- Closes the magnetic circuit round the rotor of a small outrunner motor, and holds its magnets against spin.
- Fourteen magnets, each 12 mm long, 5.2 mm wide and 0.6 g, are glued inside it; their backs lie on a 30.96 mm circle. They give about 1.15 T in the air gap.
- Heights from the lower end of the magnets: the rotor's bell has a 30.96 mm spigot and a shoulder at 14 mm, to which the ring is bonded. The fixed motor foot lies 3 mm below the magnets.
- Speed: 16,000 rpm loaded, 25,200 rpm free on a full battery.
- The glued rotor is balanced by adding a little putty.
- Mass at this radius slows the throttle response.
- Outdoors, damp; 4,000 a year.

Flux sets the wall, not strength. Half of each magnet's flux turns sideways through the ring: 2.6 × 12 × 1.15 / (1.3 × 15.5) = 1.78 T with a 1.3 mm wall. That is close to the knee of mild steel, so a thinner wall would saturate and a thicker one only add inertia. At 25,200 rpm the ring and its magnets cause a hoop stress of about 21 MPa, which is little for S235.

I turn it from tube, bore and outside in one chucking so that they run true: 31 mm inside, 33.6 mm outside. The bore leaves 0.04 mm for adhesive on magnets and spigot.

The ring is 15.5 mm long. It reaches up to the bell's shoulder, and 1.5 mm below the magnets, where the lip takes the balancing putty and still clears the foot. A 0.3 mm chamfer at the top of the bore leads it onto the spigot.

Bare S235 rusts in the damp, so I have the ring painted. This is done after the magnets and the bell are glued, so that the adhesive grips clean steel, and before balancing. A thin coat covers all the steel that still shows; the magnets' inner faces stay free of it, as the air gap is only 0.2 mm. The model gives the sizes of the bare steel.

The model, in CadQuery:

```python
"""Flux ring. z points up toward the bell; the lower end of the magnets is at z = 7.5."""

import cadquery as cq

STATOR_D = 28
LEAD_IN = 0.3
MAGNET_T = 1.3
AIR_GAP = 0.2
RING_D, RING_Z, RING_TOP = 33.6, 6, 21.5  # bare steel; painted once the magnets and the bell are glued
RING_BORE = STATOR_D + 2 * (AIR_GAP + MAGNET_T)

result = (
    cq.Workplane("XY")
    .workplane(offset=RING_Z)
    .circle(RING_D / 2)
    .circle(RING_BORE / 2)
    .extrude(RING_TOP - RING_Z)
    .faces(">Z")
    .edges(cq.selectors.RadiusNthSelector(0))
    .chamfer(LEAD_IN)
)
```
